Between the two jaws that hold a robot's flapping wing lies a filler, and that is your part. It keeps the jaws apart and fixes where the wing sits. x counts from the wing's upright stroke axis, z from the block's middle height.

The jaws cover x = 0.45 to 1.0 at z = ±0.9. Beyond that they narrow to a nose, whose lower edge is at z = 0.25 and whose top slopes from 0.9 at x = 1.0 to 0.55 at x = 2.45. One jaw stops short at x = 2.15, so that the wing's root can be laid on the other and slid in. The wing's root is 0.185 mm thick and its shoulder must stop at x = 1.4. From the shoulder a tenon, 0.26 mm high and 0.7 mm long, points inward, centred at z = 0.52. It sets the wing's height and keeps it level against about 4 mN of lift, acting some 9 mm out. The root is slid in by hand and glued. A year's robots take 80.

The wing is 0.185 mm thick, so a 0.2 mm ply of carbon laminate, adhesive included, opens the jaws just enough for it and a film of glue. The ply is cut by laser and pressed between the jaws.

Its outline follows theirs but stops at x = 1.4. That end face is the shoulder's stop, so the wing's distance from the axis needs no gauge.

The socket is 0.28 mm high, 0.02 mm more than the tenon. Over 0.7 mm of length that allows the wing under 2° of droop before the glue sets. It is 0.75 mm deep, so the shoulder touches before the tenon bottoms. Behind it 0.2 mm of wall remains, and 0.13 mm or more above and below, except at the chamfered mouth. Any taller socket would thin those walls.

The mouth has 0.05 mm chamfers to lead the tenon in, and the blind corners have 0.08 mm radii.

The model, in build123d:

```python
"""Main spacer, drawn flat: y here is the brief's z, and z runs through the ply's thickness.

It lies between the cheeks, the brief's jaws. Its nose stops the wing's root, and its socket takes the root's tenon.
"""

from build123d import *

PLY = 0.2  # with its sheet adhesive
FIT = 0.05  # the socket's depth beyond the tenon, and the chamfers at its mouth
CORNER = 0.08  # the least inside radius that the laser leaves
HINGE_LENGTH = 1.8
GAP = 0.9
BLOCK = 0.55
BLOCK_FRONT = GAP / 2 + BLOCK
CHEEK_TIP, CHEEK_FOOT, CHEEK_NOSE = 2.45, 0.25, 0.55  # the cheeks are flat plies, since cured laminate breaks at a fold
TENON_Y, TENON_HEIGHT, TENON_LENGTH = 0.52, 0.26, 0.7  # on the wing's root, for the socket in the main spacer
SOCKET_PLAY = 0.02
WING_X = 1.4
BOTH = (1, -1)


def corners_at(sketch, *points):
    return [sketch.vertices().sort_by_distance(Vector(point))[0] for point in points]


def block_with_nose(tip):
    """The outline of the main block's three middle plies, which run on as the wing's mount."""
    top = HINGE_LENGTH / 2
    nose = top - (top - CHEEK_NOSE) * (tip - BLOCK_FRONT) / (CHEEK_TIP - BLOCK_FRONT)
    with BuildSketch(mode=Mode.PRIVATE) as outline:
        Polygon((GAP / 2, -top), (BLOCK_FRONT, -top), (BLOCK_FRONT, CHEEK_FOOT), (tip, CHEEK_FOOT), (tip, nose), (BLOCK_FRONT, top), (GAP / 2, top), align=None)
        fillet(corners_at(outline, (BLOCK_FRONT, CHEEK_FOOT)), CORNER)
    return outline.sketch


height = TENON_HEIGHT + SOCKET_PLAY
with BuildPart() as spacer:
    with BuildSketch() as outline:
        add(block_with_nose(WING_X))
        with Locations((WING_X, TENON_Y)):
            RectangleRounded(2 * (TENON_LENGTH + FIT), height, CORNER, mode=Mode.SUBTRACT)
        chamfer(corners_at(outline, *((WING_X, TENON_Y + s * height / 2) for s in BOTH)), FIT)
    extrude(amount=PLY)

result = spacer.part
```
